- Four clamps hold a switch on a busway duct that may not be drilled. One piece must suit left and right corners: 8,000 a year.
- Datum: screw axis; x away from the duct, y back from the rail's rear edge, z along the duct.
- Duct: edge at x -18, side flange from y 0 to 34, to be gripped from behind.
- Screw: M6 from the front, 2.8 N m, so 2.8 / (0.2 x 0.006) = 2,330 N. Screw and clamp slide 15 mm outward to free the duct.
- Rail toe, a support at y 0: x 28.3 to 34, 2.28 mm thick, 15 mm to one side of the screw in z.
- Rail ear, 2.28 mm thick, 10.9 mm to the other side: x -17.3 to -6.5, widening to x 5 between y 11 and 20. It may serve to stop the clamp turning.
- Indoors, tightened from a ladder.

I use the screw as the load of a lever. The tail reaches 33 mm out to the rail's toe and the flange lies 18 mm the other way, so the hook gets 2,330 x 33 / 51 = 1,510 N. The throat is 32 mm for a 34 mm flange. The clamp therefore rocks on its tail, with 2 mm of take-up before it could lie flat.

The hook reaches 14 mm behind the flange, and the 15 mm slide clears it by 1 mm.

Two slots of 3.8 mm, 10.9 mm either side of the screw, pass the rail's ear. A clamp turned over for the other side uses the second slot, so one piece fits all corners.

The plate is 4.76 mm S235, laser-cut, bent, then drilled and tapped M6. At the hole 30 mm of width remains: 1,510 x 18 / (30 x 4.76² / 6) = 240 MPa. That is about the yield point at the surface, so the tightening torque has to be tested. Plate of 3.42 mm would see 465 MPa.

The part in OpenSCAD (millimetres):

```openscad
// Clamp. Its tail rocks on the rail's toe, so the screw draws the hook onto the flange: 1.5 kN at 2.8 N m.

$fn = 96;

PLATE = 2.28;
THICK = 4.76;  // 3/16 plate
RAIL_HEIGHT = 28;
EAR_REACH = 20;
CLAMP_Z = 16;
CLAMP_WIDTH = 36;
// from the screw
CLAMP_LEG = 15;
CLAMP_HOOK = 32;
CLAMP_TAIL = 33;
CLAMP_THROAT = 32;  // the throat leaves 2 of take-up on the flange
CLAMP_SLOT = 3.8;
eps = 0.01;

// centres of the two bends; the inside radius is THICK
leg = [2 * THICK - CLAMP_LEG, 2 * THICK];
hook = [-CLAMP_LEG - THICK, CLAMP_THROAT - THICK];

// Points of a quarter arc, from angle a to angle b.
function arc(centre, r, a, b) =
    let (n = $fn / 4)
    [for (i = [0:n]) centre + r * [cos(a + (b - a) * i / n), sin(a + (b - a) * i / n)]];

// The bent sheet, seen from its side.
module profile() {
    polygon(concat(
        [[CLAMP_TAIL, 0]],
        arc(leg, 2 * THICK, 270, 180),
        arc(hook, THICK, 0, 90),
        [[-CLAMP_HOOK, CLAMP_THROAT], [-CLAMP_HOOK, CLAMP_THROAT + THICK]],
        arc(hook, 2 * THICK, 90, 0),
        arc(leg, THICK, 180, 270),
        [[CLAMP_TAIL, THICK]]
    ));
}

module clamp() {
    difference() {
        linear_extrude(CLAMP_WIDTH, center = true)
            profile();

        // slots for the ears
        for (side = [-1, 1])
            translate([-CLAMP_LEG - eps, -eps, side * (RAIL_HEIGHT - PLATE / 2 - CLAMP_Z) - CLAMP_SLOT / 2])
                cube([2 * THICK + 1 + eps, EAR_REACH + 1 + eps, CLAMP_SLOT]);

        translate([0, -eps, 0])
            rotate([-90, 0, 0])
                cylinder(r = 3, h = THICK + 2 * eps);  // M6
    }
}

clamp();
```
